- Shuts the outer end of a robot's wheel against mud and turns with it.
- Datum: the rim's outer face, z outward.
- Rim: flat ring from 96 to 130 mm diameter at z = 0.
- The tyre's wall rises from 136 mm diameter, to z = 14.
- In the middle a drive dog on the motor shaft ends at z = -1. The shaft has an M5 thread from z = -1.5 inward.
- The cover should come off with one hand tool, and whatever holds it should also keep the dog on the shaft.
- Knocks from stones; no steady load.
- Need: 200 a year.

One central M5 screw into the shaft answers the request for a single tool. A 22 mm boss reaches down 1 mm to the dog, so the same screw clamps cover and dog against the shaft, through 4 mm of solid nylon. Nylon creeps, so this grip fades with time: the screw gets medium threadlocker, which keeps it in the shaft, and the boss then still holds the dog on. 1 N m is enough to tighten it; that pulls with about 1 kN, or 18 MPa on the nylon under a 10 mm washer.

I print it in PA12 powder. It is a thin disc without accurate fits, and 200 a year don't call for a mould of their own. PA12 is tough enough for stones.

The disc is 135 mm across, so it covers the whole rim face and stays inside the tyre's wall. It is 2 mm thick, with a raised edge and seven ribs, each 1 mm high, to stiffen it. A spigot ring of 95.2 mm enters the rim's bore by 2.5 mm with 0.4 mm of play a side, which allows for the printed surface. With its screw and washer it stays well behind the tyre's side.

The part in build123d (millimetres):

```python
"""Hub cover."""

from build123d import *

CLEAR = {3: 3.4, 4: 4.5, 5: 5.5, 6: 6.6, 8: 9}  # clearance holes
LEAD = 0.5  # lead-in chamfers
PRINT_PLAY = 0.4
TRACK = 138
TYRE_MID = TRACK / 2
RIM_D = 102
RIM_WALL = 3
BEAD_HALF = 27
CAP_D, CAP_T, CAP_RIBS, CAP_BOSS_D = 135, 2, 7, 22
CAP_Z = TYRE_MID + BEAD_HALF + RIM_WALL
CAP_TOP = CAP_Z + 3
DOG_Z = 86
DOG_T = 12


def section(points):
    """The half section (diameter, height) of a round piece."""
    with BuildSketch(Plane.XZ) as half:
        Polygon(*[(d / 2, z) for d, z in points], align=None)
    return half.sketch


bore, boss, pilot = RIM_D - 2 * RIM_WALL - 2 * PRINT_PLAY, DOG_Z + DOG_T - CAP_Z, -2.5
top = CAP_TOP - CAP_Z
with BuildPart() as cover:
    revolve(section([(CLEAR[5], boss), (CAP_BOSS_D, boss), (CAP_BOSS_D, 0), (bore - 4, 0), (bore - 4, pilot), (bore - 1, pilot), (bore, pilot + LEAD), (bore, 0), (CAP_D, 0),
                     (CAP_D, top - 0.5), (CAP_D - 1, top), (CAP_D - 3, top), (CAP_D - 5, CAP_T), (CAP_BOSS_D, CAP_T), (CAP_BOSS_D - 4, top), (CLEAR[5], top)]), Axis.Z)
    with BuildSketch(Plane.XY.offset(CAP_T)):
        with PolarLocations(CAP_D / 4 + 3, CAP_RIBS):
            Rectangle(CAP_D / 2 - 9, 1.6)
    extrude(amount=top - CAP_T)

result = cover.part
```
